Six tubes of a helium return line meet here. Two of 12.7 lie on one vertical axis: gas comes down from the upper one and goes on through the lower one to the compressor. Their ends are 79 apart.

Heights count from the lower tube's end. Angles are seen from above, counter-clockwise from the connection panel.
- Relief valve, 6.35 tube: 69, at 0°
- Solenoid valve, 6.35 tube: 22, at 0°
- Charge valve, 6.35 tube: 42, at 180°
- Oil return, 3.18 tube: 7, at 195°

At a stop the solenoid valve sends gas up the line. That gas must not sweep returning oil along with it. A sheet-metal wall stands 10 from the axis at 90°. All joints are brazed; the design pressure is 24 bar. 400 a year.

Separate tees would need a joint for every piece between them, and they would hardly fit in 79 mm. One drilled bar takes all six tubes.

The wall 10 from the axis allows a bar of 19, which clears it by 0.5. Bright 304 bar needs no turning outside, only 0.5 chamfers. It is 95 long: the 79 between the tube ends plus an 8 deep socket of 12.8 at each end. An 8 bore joins them.

The side sockets are 6.45 for the valves and 3.3 for the oil, each a tenth over its tube for the braze. They stop 4.5 from the axis, which gives 5 of depth and a floor that keeps the tubes out of the main bore. Smaller holes, 4.5 and 2, lead on inward.

The oil enters lowest, 15 below the solenoid's port, so gas that rises from that port leaves the oil behind. The cross holes are drilled in a jig.

CAD program (CadQuery, mm):

```python
"""Return manifold.

The solid's z = 0 is the bar's lower end, 8 below the lower tube's end; the connection panel lies toward -y.
The constants ending in _Z are heights above the floor that the unit stands on.
"""

from math import radians, tan
import cadquery as cq

SOCKET_12 = 12.8
SOCKET_14 = 6.45
SOCKET_18 = 3.3
EDGE = 0.5
RELIEF_Z = 332
SOLENOID_Z = 285
MANIFOLD_Z = (255, 350)
MANIFOLD_D = 19
CHARGE_PORT_Z = 305
OIL_PORT_Z, OIL_PORT_WAY = 270, 105  # below the solenoid's port, whose gas flows up the riser at a stop
MANIFOLD_L, MANIFOLD_BORE, MANIFOLD_SEAT, MANIFOLD_PILOT = MANIFOLD_Z[1] - MANIFOLD_Z[0], 8, 4.5, 4.5
MANIFOLD_PORTS = [*[(z - MANIFOLD_Z[0], way, SOCKET_14, MANIFOLD_PILOT) for z, way in ((RELIEF_Z, -90), (SOLENOID_Z, -90), (CHARGE_PORT_Z, 90))],
                  (OIL_PORT_Z - MANIFOLD_Z[0], OIL_PORT_WAY, SOCKET_18, 2)]
SOCKET = 8


def blind_hole(bottom, d, end, point=118):
    """A drilled hole along x with the point of its drill."""
    tip = bottom - d / 2 / tan(radians(point / 2))
    return (
        cq.Workplane("XY")
        .polyline([(tip, 0), (bottom, d / 2), (end, d / 2), (end, 0)])
        .close()
        .revolve(360, (0, 0, 0), (1, 0, 0))
    )


def sockets(body, length, d, bore, depth=SOCKET):
    """A bore along z, with a tube socket at each end."""
    return (
        body
        .cut(cq.Workplane("XY").circle(bore / 2).extrude(length))
        .cut(cq.Workplane("XY").circle(d / 2).extrude(depth))
        .cut(cq.Workplane("XY", origin=(0, 0, length - depth)).circle(d / 2).extrude(depth))
    )


body = cq.Workplane("XY").circle(MANIFOLD_D / 2).extrude(MANIFOLD_L).faces("<Z or >Z").edges().chamfer(EDGE)
body = sockets(body, MANIFOLD_L, SOCKET_12, MANIFOLD_BORE)
for z, way, socket, pilot in MANIFOLD_PORTS:
    for tool in (
        cq.Workplane("YZ").circle(pilot / 2).extrude(MANIFOLD_D),
        blind_hole(MANIFOLD_SEAT, socket, MANIFOLD_SEAT + MANIFOLD_D),
    ):
        body = body.cut(tool.rotate((0, 0, 0), (0, 0, 1), way).translate((0, 0, z)))

result = body
```
